Please design the plate that ties one post of a four-post gantry to a 200 mm concrete slab. Take the plate's centre on the floor as datum. The post ends in a 400 mm square foot, centred, with its underside 65 mm above the floor. It is levelled on eight upright M20 studs, on a 155 mm square grid of three by three without the middle one. The studs must stand firmly in your plate and be locked there.

The post presses down with up to 12 kN. A runaway into the end stops can add 25 kN sideways, 2.36 m above the floor. Fitters must reach the floor anchors while the post is standing. The hall is dry and dusty. We need 160 a year.

The plate has to hold eight studs upright and leave the anchors within reach. I cut it by laser from 20 mm S235 and paint it. The studs screw straight into M20 threads through the full 20 mm, one diameter of thread, so nothing is welded and a jam nut can lock each one.

The outline is 540 x 600 mm, larger than the 400 mm foot, which makes room for four anchor holes, one near each corner, 230 mm from the centre across the plate and 255 mm along it. All lie outside the foot, so drill and spanner come straight down. The 20 mm holes give M16 anchors 2 mm of play all round.

The long side lies along the runway. The end stops set the number of anchors. In a full hit, 25 kN x 2.36 m over 555 mm could pull 106 kN on a lone anchor, more than an M16 can hold in this slab, unless the frame above takes much of the moment. The runway, bolted stiffly to the post's head, takes nearly half; about 32 of the 59 kNm stay at the floor and still pull 58 kN. Two anchors on a diagonal would leave all of that to one of them, so the plate has four. Two anchors then share the pull at 29 kN each; use resin anchors rated for 35 kN apiece in this slab.

The model, in FreeCAD:

```python
"""Floor plate."""

import FreeCAD as App
import Part
from FreeCAD import Vector

PLATE = 20


def row(pitch, count):
    return [(k - (count - 1) / 2) * pitch for k in range(count)]


FLOOR_W, FLOOR_L = 540, 600
ANCHORS = [(230, -255), (-230, 255), (230, 255), (-230, -255)]  # two at each end share the pull
STUD_GRID = 155
STUDS = [(x, y) for x in row(STUD_GRID, 3) for y in row(STUD_GRID, 3) if x or y]


def holes(points, d):
    """Through holes along z."""
    return [Part.makeCylinder(d / 2, PLATE + 2, Vector(x, y, -1)) for x, y in points]


plate = Part.makeBox(FLOOR_W, FLOOR_L, PLATE, Vector(-FLOOR_W / 2, -FLOOR_L / 2, 0))
corners = [e for e in plate.Edges if e.BoundBox.ZLength > PLATE / 2]
plate = plate.makeFillet(20, corners)
plate = plate.cut(holes(ANCHORS, PLATE) + holes(STUDS, 20))

result = plate
Part.show(result)
```
